- Handle of a quarter-turn valve on a laboratory filter unit. It shows the valve's state, pointing down when open and level when shut, and it sets both ends of the travel.
- Datum: the valve's flat front face and the stem's axis.
- Stem: stands out 4.5 mm, 6.95 mm round, with flats 5 mm apart that are upright when open. Its end is tapped for an M3x10 pan-head screw (head 5.6 x 2.4 mm).
- Front face: two opposite curved tracks, centred above and below the stem on a 5.5 mm radius, 2.5 mm wide, 1.6 mm deep, 103.8 degrees long between the centres of their round ends.
- A tube lies 35 mm below the axis.
- Finger force 20 N; careless push against either end 70 N.
- Steam at 121 °C, ethanol. Easy to see.
- 3,000 a year; one simple two-part tool is allowed.

Steam at 121 °C and a bright colour that cannot chip point to a moulding in blue polypropylene with 30% glass. Everything draws in one direction, along the stem, with 1.5 degrees of draft outside and 3 degrees in the core.

The blade reaches 23 mm from the axis and is 8.8 mm wide. A pocket 12 mm deep from the back leaves walls of about 2 mm, so the blade cools evenly. An 18 mm hub surrounds the socket, which has 0.2 mm of play on the stem. The screw's head is sunk 3 mm.

Two lugs, 2.1 mm wide and 1.5 mm high, run in the tracks and stop the lever 90 degrees apart. They stand 45 degrees off the blade's line. With 70 N at the tip each takes 70 x 23 / 11 = 146 N. That is 21 MPa in shear over 7.1 mm², but about 58 MPa on the lug's end, which should be tested after repeated autoclaving.

The model, in CadQuery:

```python
"""Lever, as it stands when open: z = 0 is its back, 0.3 mm in front of the valve's face; z points away from the valve and -y down.

STEM_END and LEVER_Z count from a point 10 mm behind the valve's face.
"""

from math import cos, radians, sin, tan
import cadquery as cq

STEM_D = 6.95
STEM_AF = 5
STEM_END = 14.5
SWING = 90
LUG_R = 5.5
LUG_W = 2.1
LUG_ARC = 18
LUG_H = 1.5
LEVER_Z, LEVER_H, LEVER_W, LEVER_REACH, LEVER_HEEL, LEVER_ROUND = 10.3, 14, 8.8, 23, 4.5, 0.6
HUB_D, HUB_RIM, HUB_TOP_D, HUB_H, HEEL_FOOT, HEEL_H = 18, 2.5, 7, 10.5, 9.5, 4
DRAFT, CORE_DRAFT = 1.5, 3
SOCKET_PLAY, SCREW_HOLE, SINK_D, SINK_DEPTH = 0.2, 3.4, 5.9, 3  # socket and screw hole
POCKET_W, POCKET_FROM, POCKET_TO, POCKET_DEPTH = 4.8, 7, 21, 12


def turned(*corners):
    """Revolves an outline of (diameter, z) corners, closed along the z axis."""
    closed = [(0, corners[0][1]), *corners, (0, corners[-1][1])]
    outline = cq.Workplane("XZ").polyline([(d / 2, z) for d, z in closed]).close()
    return outline.revolve(360, (0, 0, 0), (0, 1, 0))


def keyed(d, across_flats, height):
    """A drafted round plug with two flats, square to x."""
    flats = cq.Workplane("XY").rect(across_flats, 2 * d).extrude(height, taper=DRAFT)
    return cq.Workplane("XY").circle(d / 2).extrude(height, taper=DRAFT).intersect(flats)


def stop_arc(middle, arc, width, z):
    """The outline of a curved slot round the stem, at height z."""
    inner, outer = LUG_R - width / 2, LUG_R + width / 2
    start, end = middle - arc / 2, middle + arc / 2

    def polar(r, angle, ahead=0):
        a = radians(angle)
        return r * cos(a) - ahead * sin(a), r * sin(a) + ahead * cos(a)

    return (
        cq.Workplane("XY", origin=(0, 0, z))
        .moveTo(*polar(outer, start))
        .threePointArc(polar(outer, middle), polar(outer, end))
        .threePointArc(polar(LUG_R, end, width / 2), polar(inner, end))
        .threePointArc(polar(inner, middle), polar(inner, start))
        .threePointArc(polar(LUG_R, start, -width / 2), polar(outer, start))
        .close()
        .val()
    )


# Moulded in glass-filled PP: it goes through the autoclave on its valve.
heel = (
    cq.Workplane("YZ")
    .polyline([(LEVER_HEEL, LEVER_H), (HEEL_FOOT, HEEL_H), (HEEL_FOOT, LEVER_H)])
    .close()
    .extrude(LEVER_W, both=True)
)
lever = (
    cq.Workplane("XY")
    .center(0, (HEEL_FOOT - LEVER_REACH) / 2)
    .rect(LEVER_W, HEEL_FOOT + LEVER_REACH)
    .extrude(LEVER_H, taper=DRAFT)
    .cut(heel)
    .edges("not <Z")
    .fillet(LEVER_ROUND)
)
lever = lever.union(
    turned((HUB_D, 0), (HUB_D - 2 * HUB_RIM * tan(radians(CORE_DRAFT)), HUB_RIM), (HUB_TOP_D, HUB_H))
)

# the blade is cored
pocket = (
    cq.Workplane("XY")
    .center(0, -(POCKET_FROM + POCKET_TO) / 2)
    .slot2D(POCKET_TO - POCKET_FROM, POCKET_W, 90)
    .extrude(POCKET_DEPTH, taper=CORE_DRAFT)
    .faces(">Z")
    .edges()
    .fillet(2 * LEVER_ROUND)
)
lever = lever.cut(pocket)

floor, slope = LEVER_H - SINK_DEPTH, 2 * tan(radians(DRAFT))
socket_depth = STEM_END - LEVER_Z
play = SOCKET_PLAY + socket_depth * slope  # at the mouth
lever = lever.cut(keyed(STEM_D + play, STEM_AF + play, socket_depth))
lever = lever.cut(
    turned(
        (SCREW_HOLE + floor * slope, 0),
        (SCREW_HOLE, floor),
        (SINK_D, floor),
        (SINK_D + SINK_DEPTH * slope, LEVER_H),
    )
)

# two opposite lugs, drafted towards their tips
for angle in (90 + SWING / 2, 270 + SWING / 2):
    tip = stop_arc(angle, LUG_ARC, LUG_W - LUG_H * slope, -LUG_H)
    root = stop_arc(angle, LUG_ARC, LUG_W, 0)
    lever = lever.union(cq.Workplane(obj=cq.Solid.makeLoft([tip, root], True)))

result = lever
```
